Carrier that joins a robot's base to its first reducer. Datum: the base's top face, up positive.
- Base: 202 mm across, 176 mm bore, eight M5 threads and a 5 mm dowel on 188 mm. This joint must keep coolant out.
- Reducer: 70 mm pilot at its foot, twelve M5 threads and a 5 mm dowel on 100 mm; 145 mm across, 48 long. Its turning end must stand 27 mm above the datum.
- Shaft seal 145 x 160 x 8 mm round the reducer's turning part.
- The turning shoulder's edge runs at 16 mm.
- Below hang two motor blocks, 70 x 16 mm, centred 66 mm from the axis at ±62° from the rear, M5 screws 54 apart. A belt pulley runs close under the reducer's screws.
- A stop block, 40 x 12 mm foot, 88 mm ahead of the axis, takes 4.6 kN. Two M5 screws, 28 apart along the foot, hold it down.
- A cable clip hangs below on an M4 screw, 47 mm ahead of the axis.
- To set the joint's zero, a two-pin gauge enters a 3 mm hole in the shoulder and one in this part's side: on the right seen from behind, 7.5 mm above the datum, 4 mm deep.
- Loads: 510 N m tilting, 395 N m twist.
- 1,200 a year.

The reducer is 48 mm long but may rise only 27 mm, so its foot must lie 21 mm below the base's top. That makes the ring a dish: a rim on the base and a floor sunk into it. All its fits are round about one axis, so I turn it from thick aluminium tube and plate it with nickel.

The rim is 200 mm across and 15 mm high, which leaves 1 mm under the shoulder. Eight M5 screws hold it; the tilting moment loads the worst with 4 × 510 / (8 × 0.188) = 1.4 kN. An O-ring in the 8 mm high spigot seals the joint.

The floor is 11 mm thick. The reducer's screw heads are sunk 5.3 mm into its underside, out of the pulley's way, and the motor blocks' threads go through it. The shaft seal sits 1 mm below the rim's top. The stop block's foot lies in a slot 4 mm deep, so that the slot's wall and not the screws takes the blow.

CAD program (FreeCAD, mm):

```python
"""J1 ring."""

import math
import FreeCAD as App
import Part
from FreeCAD import Vector

BARREL_R, BARREL_TOP, RING_TOP = 101, 196, 211
PITCH = {4: 0.7, 5: 0.8}
CLEARANCE = {5: 5.5}
HEAD = {5: 8.5}
DOWEL = {5: 5}  # the pin that clocks a circle of such screws
UNDER = 0.02
LEAD_IN = 0.5
J1_GEAR_PILOT, J1_GEAR_BOLTS = 70, (12, 100, 5)  # bolts: count, pcd, m
BLOCK_R = 88
BLOCK_FOOT = (40, 12, 4)
BLOCK_SCREWS = 28
MARK_D = 3
MARK_DEEP = 4
J1_SEAT = 175
J1_FLOOR = 11
J1_HEADS = 5.3
J1_PILOT = 176
J1_PILOT_HIGH = 8
RING_BOLTS, RING_PLAY, J1_SEAL = (8, 188, 5), 0.2, (145, 160, 8)
SADDLE_R = 66
SADDLE_ANGLE = 62
SADDLE_SCREWS = 54
BASE_CLIP_AT, BASE_CLIP_BORE = (-59.5, 0), 15  # it hangs under the J1 ring: x and y
DRILL_POINT, REAM_STOCK = 140, 0.2
SEAL_GROOVE = {2: (1.55, 2.7), 1.5: (1.15, 2.1)}  # O-ring cord: depth and width of its groove

UNDERSIDE = App.Placement(Vector(0, 0, 0), App.Rotation(Vector(1, 0, 0), 180))
RIM = App.Placement(Vector(0, 0, 0), App.Rotation(Vector(1, 0, 0), -90))


def polar(radius, angle):
    return (radius * math.cos(math.radians(angle)), radius * math.sin(math.radians(angle)))


def places(bolts):
    count, pcd, m = bolts
    return [polar(pcd / 2, 180 / count + 360 * k / count) for k in range(count)]


def turned(profile):
    """A body turned about z from its profile (radius, z)."""
    points = [Vector(r, 0, z) for r, z in profile]
    face = Part.Face(Part.makePolygon(points + points[:1]))
    return face.revolve(Vector(0, 0, 0), Vector(0, 0, 1), 360)


def pilot_hole(kind, d, deep):
    """Diameter and full depth of the drill that goes first."""
    if kind == "tap":
        return round((d - PITCH[d]) * 20 + 0.01) / 20, deep + 1.5 * PITCH[d] + 0.3
    if kind == "ream":
        return round(d - REAM_STOCK, 1), deep + 0.8
    return d, deep


def holes(kind, d, spots, top, deep):
    """The solids that holes take away; kind: "drill", "tap", "ream" or "sink" (flat bottom)."""
    first_d, full = pilot_hole(kind, d, deep)
    point = 0 if kind == "sink" else first_d / 2 / math.tan(math.radians(DRILL_POINT / 2))
    step = [(first_d / 2, -deep), (d / 2, -deep)] if first_d < d else []
    hole = turned([(0, -full - point), (first_d / 2, -full), *step, (d / 2, 0.2), (0, 0.2)])
    return [hole.translated(Vector(x, y, top)) for x, y in spots]


def sunk(m, spots, top, wall, deep):
    return holes("drill", CLEARANCE[m], spots, top, wall + 0.5) + holes("sink", HEAD[m] + 1, spots, top, deep)


def saddle_places(apart):
    """Two holes in each of the J1 motor's saddles: x and y in the base."""
    spots = []
    for way in (1, -1):
        c, s = polar(1, way * SADDLE_ANGLE)
        for v in (-apart / 2, apart / 2):
            spots.append((SADDLE_R * c - v * s, SADDLE_R * s + v * c))
    return spots


def eased(profile):
    """A profile whose corners (radius, z, chamfer) are chamfered."""
    out = []
    for k, (r, z, *size) in enumerate(profile):
        if not size:
            out.append((r, z))
            continue
        for other in (profile[k - 1], profile[(k + 1) % len(profile)]):
            step = size[0] / math.dist((r, z), other[:2])
            out.append((r + (other[0] - r) * step, z + (other[1] - z) * step))
    return out


def ring_groove(d, z, cord):
    """The four corners of an O-ring's groove in an outside diameter, from below."""
    deep, wide = SEAL_GROOVE[cord]
    return [(d / 2, z - wide / 2), (d / 2 - deep, z - wide / 2), (d / 2 - deep, z + wide / 2), (d / 2, z + wide / 2)]


def block_seat(floor, top):
    """The round-ended seat of the stop block, long in y."""
    r = BLOCK_FOOT[1] / 2 + 0.05
    v = (BLOCK_FOOT[0] - BLOCK_FOOT[1]) / 2
    x0, x1 = -BLOCK_R - r, -BLOCK_R + r
    a, b = Vector(x1, -v, floor), Vector(x1, v, floor)
    c, d = Vector(x0, v, floor), Vector(x0, -v, floor)
    wire = Part.Wire([
        Part.LineSegment(a, b).toShape(),
        Part.Arc(b, Vector(-BLOCK_R, v + r, floor), c).toShape(),
        Part.LineSegment(c, d).toShape(),
        Part.Arc(d, Vector(-BLOCK_R, -v - r, floor), a).toShape(),
    ])
    return Part.Face(wire).extrude(Vector(0, 0, top - floor))


# The bright ring on the base; its dish carries the J1 reducer. Origin: the face that lies on the base.
c, top, seat, pilot = LEAD_IN, RING_TOP - BARREL_TOP, J1_SEAT - BARREL_TOP, J1_PILOT - RING_PLAY
low, seal = seat - J1_FLOOR, top - J1_SEAL[2] - 1
profile = [
    (J1_GEAR_PILOT / 2, low, c), (81, low, 2), (81, -J1_PILOT_HIGH), (pilot / 2, -J1_PILOT_HIGH, 1),
    *ring_groove(pilot, -J1_PILOT_HIGH / 2, 2), (pilot / 2, 0),
    (BARREL_R - 1, 0, c), (BARREL_R - 1, top, c), (J1_SEAL[1] / 2, top, 1), (J1_SEAL[1] / 2, seal),
    (76, seal, c), (76, seat), (J1_GEAR_PILOT / 2, seat, c),
]
piece = turned(eased(profile))

# top: screws into the base, seat of the stop block and its screws
block_floor = top - BLOCK_FOOT[2]
block_screws = [(-BLOCK_R, way * BLOCK_SCREWS / 2) for way in (-1, 1)]
piece = piece.cut(block_seat(block_floor, top + 1))
cuts = sunk(RING_BOLTS[2], places(RING_BOLTS), top, top, 5.5)
cuts += holes("tap", 5, block_screws, block_floor, 7)

# underside: reducer screws and dowel, saddle screws, dowel in the base, cable clip screw
m = J1_GEAR_BOLTS[2]
under = sunk(m, places(J1_GEAR_BOLTS), -low, J1_FLOOR, J1_HEADS)
under += holes("ream", DOWEL[m] - UNDER, [(J1_GEAR_BOLTS[1] / 2, 0)], -low, J1_FLOOR + 1)
under += holes("tap", 5, saddle_places(SADDLE_SCREWS), -low, J1_FLOOR + 2 * PITCH[5] + 0.2)
under += holes("ream", DOWEL[RING_BOLTS[2]], [(RING_BOLTS[1] / 2, 0)], 0, DOWEL[RING_BOLTS[2]] + 1.5)
under += holes("tap", 4, [(BASE_CLIP_AT[0] + BASE_CLIP_BORE / 2 + 5, BASE_CLIP_AT[1])], -low, 7)
cuts += [hole.transformed(UNDERSIDE.toMatrix()) for hole in under]

# rim: J1 zero mark
mark = holes("drill", MARK_D, [(0, -top / 2)], BARREL_R - 1, MARK_DEEP)
cuts += [hole.transformed(RIM.toMatrix()) for hole in mark]

result = piece.cut(cuts)
Part.show(result)
```
